Two taper roller bearings in a 200 mm wheel need 0.05 mm of end play, and this part sets it. A 124 mm cap with a 79.8 mm spigot, 10 mm long, presses on the upper bearing's outer ring, which lies nominally 9.5 mm below the wheel's end face in an 80 mm bore. Four M6 screws at 52 mm radius pull the cap down, with this part between cap and wheel. Tolerances of bearings, spacer and wheel move the gap between about 0.3 and 1 mm, and it is measured at fitting. Grease is inside and dust outside. Each machine has four such wheels, so 80 are fitted a year.

The nominal gap is 10 - 9.5 = 0.5 mm, so the drawn thickness is 0.5 mm. The fitter picks the real one from stock between 0.3 and 1 mm. The upper bearing's outer ring is a press fit and stays where the cap pushes it, so the cap is first drawn down without a shim, only until 0.05 mm of end play is left, and the shim is as thick as the gap measured then. At nominal sizes that is 0.5 + 0.05 = 0.55 mm; the drawn 0.5 mm would leave no end play there. That is cheaper than holding five lengths to a few hundredths.

It is a flat ring of DC01 shim steel, laser cut and oiled. The outside matches the cap at 124 mm. The 81 mm bore clears the spigot, so the shim never touches the bearing ring and only spaces the cap. Four 6.6 mm holes let the cap's screws hold it in place, and the full ring keeps the joint closed against dust all the way round.

CAD program (FreeCAD, mm):

```python
"""Cap shim."""

import math

import FreeCAD as App
import Part
from FreeCAD import Vector

TAPER_D = 80
CAP_D = 124
CAP_BOLT_R = 52
SHIM_T = 0.5  # picked at fitting from 0.3 to 1, to leave 0.05 of end play
CLEAR = {6: 6.6, 8: 9, 10: 11, 12: 14, 16: 18, 20: 22}  # clearance holes

shim = Part.makeCylinder(CAP_D / 2, SHIM_T)
bore = Part.makeCylinder((TAPER_D + 1) / 2, SHIM_T)

holes = []
for i in range(4):
    a = math.radians(45 + 90 * i)
    pos = Vector(CAP_BOLT_R * math.cos(a), CAP_BOLT_R * math.sin(a), 0)
    holes.append(Part.makeCylinder(CLEAR[6] / 2, SHIM_T, pos))

result = shim.cut([bore] + holes)
Part.show(result)
```
